Cables run up through the hollow swing gearbox of a robot, and this part keeps the gearbox oil away from them. It turns with the frame, through ±180° at up to 95°/s. Datum is the mouth of the frame's seat, which faces down: 110 mm bore, 30 mm deep. Below it stands the fixed gearbox hub, with a 120 mm bore whose top is 28 mm below the mouth. A lip seal for a 108 mm shaft sits there from 30 to 38 mm below the mouth, its lip at the upper end. At assembly the gearbox rises on guide studs and is truly centred only over the last 5 mm. A plastic liner of 96 mm outside diameter passes right through. To change the seal, the robot must come apart. 600 a year.

The seal must outlast everything round it, so its running surface decides the part. I turn it from C45 tube, harden the 108 mm land by induction and plunge grind it. The land runs from 4 to 38 mm below the seat's mouth and covers the whole seal.

Below the land, the last 8 mm taper by 6 mm in diameter, about 20°. The lip meets this taper while the gearbox is still loosely guided. With 8 mm to go, the lip is 38 mm below the mouth and passes from the taper to the land, already spread. With 5 mm to go, as the true centring begins, it is 3 mm up the land.

The upper end is 110.08 mm across and pressed 30 mm into its seat, which needs no screws and closes the oil's way. A 106 mm relief parts it from the land. The bore of 96.2 mm lets the liner slide in and leaves a 5.9 mm wall under the seal. The tube is 76 mm long.

The model, in build123d:

```python
"""Cable tube. z points up; z = 0 is the tube's upper end, 30 mm above the mouth of the frame's seat."""

import math
from typing import NamedTuple
from build123d import *

def under(z, at=(0, 0)):
    return Plane((*at, z), (1, 0, 0), (0, 0, -1))


PITCH = {3: 0.5, 4: 0.7, 5: 0.8, 6: 1, 8: 1.25, 10: 1.5, 12: 1.75, 16: 2, 20: 1.5, 24: 3, 30: 2, 36: 2}
CENTRE = ((0, 0),)


class Holes(NamedTuple):
    """Like holes in one face. kind: drill, tap, ream, bore (a fitted seat) or sink (a spot face or counterbore)."""
    face: Plane
    spots: tuple
    d: float
    depth: float
    kind: str = "drill"
    through: bool = False

    def places(self, lift=0):
        return [self.face.location * Pos(x, y, lift) for x, y in self.spots]

    @property
    def pilot(self):
        """Diameter and depth of the drill that goes before a tap or reamer."""
        if self.kind == "tap":
            return round(self.d - PITCH[self.d] + 0.01, 1), self.depth + 3 * PITCH[self.d]
        return self.d - 0.3, self.depth + 0.5

    @property
    def lead_in(self):
        return {"bore": 1.0, "ream": 0.5}.get(self.kind, 0)


class Turned(NamedTuple):
    """A round piece along z: from `start`, each step of the outside and of the bore is (diameter, the z at which it ends)."""
    start: float
    outside: tuple
    inside: tuple = ()
    edge: float = 0.5
    threads: tuple = ()  # (number of the outside step, pitch)

    def thread_spans(self):
        starts = (self.start, *(z for _, z in self.outside[:-1]))
        return [(round(self.outside[k][0]), starts[k], self.outside[k][1], pitch) for k, pitch in self.threads]


SHOULDER = (300, 800)
AXIS_1 = (-SHOULDER[0], 0)
PRESS = 0.08
RING_1_Z = (288, 382)
TUBE_SEAL = (108, 120, 8)
FLOOR_Z = (RING_1_Z[1] - SHOULDER[1], -372)
FRAME_OIL_Z = FLOOR_Z[0] + 26
FRAME_TUBE_SEAT = Holes(under(FRAME_OIL_Z, AXIS_1), CENTRE, 110, 30, "bore")
LINER = (96, 4)
CABLE_TUBE = Turned(-76, ((TUBE_SEAL[0], -34), (TUBE_SEAL[0] - 2, -FRAME_TUBE_SEAT.depth), (FRAME_TUBE_SEAT.d + PRESS, 0)), ((LINER[0] + 0.2, 0),), 1)
SEAL_LEAD_IN = (3, 8)  # DIN 3760: 6 off the diameter at 20 degrees


def rounded(points, radius=0):
    with BuildSketch() as outline:
        area = sum(a[0] * b[1] - a[1] * b[0] for a, b in zip(points, (*points[1:], points[0])))
        Polygon(*(points if area > 0 else points[::-1]), align=None)
        if radius:
            fillet(outline.vertices(), radius)
    return outline.sketch


def spun(points, face=Plane.XY, radius=0):
    """A body of revolution about the face's normal from points (radius, height); corners off the axis may be rounded."""
    with BuildPart() as body:
        with BuildSketch(Plane.XZ) as half:
            add(rounded(points))
            if radius:
                fillet([v for v in half.vertices() if v.X > 0], radius)
        revolve(axis=Axis.Z)
    return face.location * body.part


def contour(start, steps, edge, way):
    """The (radius, z) corners of a turned outside (way 1) or bore (way -1), each outer corner chamfered."""
    points, z0 = [], start
    for k, (d, z1) in enumerate(steps):
        before, after = (way * (d - steps[j][0]) / 2 if 0 <= j < len(steps) else edge for j in (k - 1, k + 1))
        low, high = (d / 2 - way * (step if step < edge + 0.1 else edge) for step in (before, after))
        points += [(low, z0), (d / 2, z0 + edge)] if before >= edge else [(d / 2, z0)]
        points += [(d / 2, z1 - edge), (high, z1)] if after >= edge else [(d / 2, z1)]
        z0 = z1
    return [p for p, q in zip(points, (None, *points)) if q is None or math.dist(p, q) > 1e-6]


def half_section(piece):
    """The sketch of a turned piece, to be revolved about z."""
    end = piece.outside[-1][1]
    bore = contour(piece.start, piece.inside, piece.edge, -1)
    if not bore:
        bore = [(0, piece.start), (0, end)]
    elif piece.inside[-1][1] < end:
        d, floor = piece.inside[-1]
        bore = bore[:-2] + [(d / 2, floor), (0, floor), (0, end)]
    return Plane.XZ * rounded(contour(piece.start, piece.outside, piece.edge, 1) + bore[::-1])


r, z, (drop, length) = TUBE_SEAL[0] / 2, CABLE_TUBE.start, SEAL_LEAD_IN
with BuildPart() as tube:
    revolve(half_section(CABLE_TUBE), Axis.Z)
    add(spun(((r - drop, z), (r, z), (r, z + length))), mode=Mode.SUBTRACT)

result = tube.part
```
